- Function: the fixed half of a tilting camera hinge under a drone's nose.
- Datum: middle of the tilt axis, x across, y to the rear, z up, in mm.
- Above: a 1.6 plate, underside at z 18, with M3 holes on the centreline at y -13, 13, 31 and 52; screws come from above.
- Two standoffs, 5.5 across flats, at (±14, 31) brace it from below; pass between them.
- The camera's frame has two fingers, 3 thick, 15 wide, at x ±3.2, a flat top 19 deep at z -11.2, and a front edge at y -14, z -14.2.
- An M5 thumb screw from -x and a dome nut, 8 across flats, clamp the hinge by hand. The nut must stay put when the screw is out.
- Tilt: at least 15° down and 60° up, with a stop at each end.
- Knock: 50 N rearward at z -40.
- 10 a year.

The knock is the main load: 50 N x 58 mm = 2.9 N m at the plate. Over the 65 mm between first and last screw that is about 45 N of pull on the front one. A tail 13 mm wide passes between the standoffs and takes the load beyond them, so the nose of the plate doesn't carry it alone.

I sinter it in PA12 with the fingers flat in the layers, because they bend in that plane. Three fingers, 3 mm thick at 6.4 mm pitch, leave 0.2 mm beside each of the camera's. They are free for 14 mm above the axis, so the screw can draw them shut.

A collar on the +x finger takes the nut in a 7.5 mm hexagon, melted in. Nuts run from 7.78 to 8 mm across flats, so even the smallest has 0.28 mm to melt into; in a 7.92 mm hexagon it would sit 0.14 mm loose and could drop out when the screw is out. A heel on the middle finger ends the downward swing; the front edge of the 9 mm base ends the upward one.

Four brass inserts take the plate screws. Pockets between the rear three save weight.

The part in build123d (millimetres):

```python
"""Camera mount."""

from build123d import *

BAY_Z = 88
PLATE_GAP = 30
TOP_Z = BAY_Z + PLATE_GAP
INSERT_D = 4
INSERT_HOLE = 7.5
LEAD_IN = 0.4
ROOT_BOSS_D = 8
PIVOT_Z = 100
FINGER_T = 3
FINGER_R = 7.5
FINGER_PLAY = 0.2
PIVOT_HOLE = 5.4
FINGER_PITCH = FINGER_T + FINGER_PLAY
CLAMP_X = 2 * FINGER_PITCH + FINGER_T / 2
FINGER_L, NUT_POCKET, COLLAR_D, COLLAR_H = 14, 7.5, 13, 4.5  # the pocket is tighter than the smallest nut, 7.78
MOUNT_T = 9
HEEL_DROP = 7.2
MOUNT_TAIL, MOUNT_INSERTS = (13, 58), [(0, y) for y in (-13, 13, 31, 52)]
UP = (Align.CENTER, Align.CENTER, Align.MIN)


def finger(foot_z):
    """From the pivot to foot_z, which lies inside its base."""
    with BuildPart() as blade:
        with BuildSketch(Plane.YZ):
            Circle(FINGER_R)
            with Locations((0, foot_z / 2)):
                Rectangle(2 * FINGER_R, abs(foot_z))
            Circle(PIVOT_HOLE / 2, mode=Mode.SUBTRACT)
        extrude(amount=FINGER_T / 2, both=True)
        chamfer([edge for face in blade.faces().filter_by(Axis.X) for edge in face.edges()], LEAD_IN)
    return blade.part


top = TOP_Z - PIVOT_Z
with BuildPart() as mount:
    with BuildSketch(Plane.XY.offset(top)):
        RectangleRounded(4 * FINGER_PITCH + FINGER_T + 2, 36, 4)
        RectangleRounded(*MOUNT_TAIL, 4, align=(Align.CENTER, Align.MIN))  # leads a knock on the camera past the nose standoffs
    extrude(amount=-MOUNT_T)
    Box(4 * CLAMP_X, 2 * FINGER_R + 2, FINGER_L, align=UP, mode=Mode.SUBTRACT)  # frees the fingers, so that the screw can draw them shut
    with GridLocations(2 * FINGER_PITCH, 0, 3, 1):
        add(finger(FINGER_L + 1))
    with Locations((0, FINGER_R - 2.5, -HEEL_DROP)):  # heel that ends the downward tilt
        Box(FINGER_T, 10, HEEL_DROP + top - MOUNT_T + 1, align=(Align.CENTER, Align.MIN, Align.MIN))
    with BuildSketch(Plane.YZ.offset(CLAMP_X)):  # collar that grips the M5 nut
        Circle(COLLAR_D / 2)
        RegularPolygon(NUT_POCKET / 2, 6, major_radius=False, rotation=30, mode=Mode.SUBTRACT)
    extrude(amount=COLLAR_H)
    chamfer(mount.faces().sort_by(Axis.X)[-1].inner_wires()[0].edges(), LEAD_IN)
    with BuildSketch(Plane.XY.offset(top)):  # pockets between the tail's inserts
        for (x, front), (x, rear) in zip(MOUNT_INSERTS[1:], MOUNT_INSERTS[2:]):
            with Locations((x, (front + rear) / 2)):
                RectangleRounded(MOUNT_TAIL[0] - 5, rear - front - ROOT_BOSS_D, 2)
    extrude(amount=2 - MOUNT_T, mode=Mode.SUBTRACT)
    with Locations([(x, y, top) for x, y in MOUNT_INSERTS]):
        CounterSinkHole(INSERT_D / 2, INSERT_D / 2 + LEAD_IN, INSERT_HOLE, 90)

result = mount.part
```
